A socket plate closes a window in the rear of a robot's cast base, and this piece keeps dust and mopping water out of the joint. From the window's centre, the window measures 270 × 112 mm with 10 mm corners, and the plate 316 × 152 mm with 8 mm corners. Six M6 screws stand at x = −146, 0 and 146 mm and y = ±66 mm. With the screws tight, the plate must stand 2.5 mm off the casting, because a tray fixed to it is set for that. The hall has 5–40 °C, and traces of gear grease reach the joint. 100 are needed a year.

The joint needs something soft that fills 2.5 mm and stands grease, so I take nitrile rubber. Sheet of 3 mm is squeezed by 0.5 mm, or 17%, which lets it follow a milled face and a flat plate without being crushed. The rubber doesn't stop the plate at 2.5 mm by itself, and M6 screws pulled up hard can squeeze it further. So once the plate and the screw heads bear all round, each screw gets half a turn more, which at a pitch of 1 mm is the 0.5 mm, and thread locker keeps it there.

It is cut flat from sheet in one piece, so no corner has a butt joint that could leak. The outside follows the plate and the opening follows the window. That leaves a band 23 mm wide at the ends and 20 mm along the top and bottom.

The six holes are 7 mm, which lets the M6 screws through without dragging the rubber. Along the top and bottom, 6.5 mm of rubber remains on each side of a hole, so the seal runs unbroken inside the screws.

The part in OpenSCAD (millimetres):

```openscad
// Plate gasket.

$fn = 96;

WINDOW_WIDTH = 270;
WINDOW_HEIGHT = 112;
PANEL_SIZE = [316, 152];
PANEL_SCREWS = grid([-146, 0, 146], pair(132));
GASKET_SHEET = 3;

function grid(xs, ys) = [for (x = xs, y = ys) [x, y]];

function pair(apart, middle = 0) = [middle - apart / 2, middle + apart / 2];

module rounded_rectangle(size, r) {
    offset(r = r)
        square([size[0] - 2 * r, size[1] - 2 * r], center = true);
}

linear_extrude(height = GASKET_SHEET)
    difference() {
        rounded_rectangle(PANEL_SIZE, 8);
        rounded_rectangle([WINDOW_WIDTH, WINDOW_HEIGHT], 10);
        for (p = PANEL_SCREWS)
            translate(p) circle(r = 3.5);
    }
```
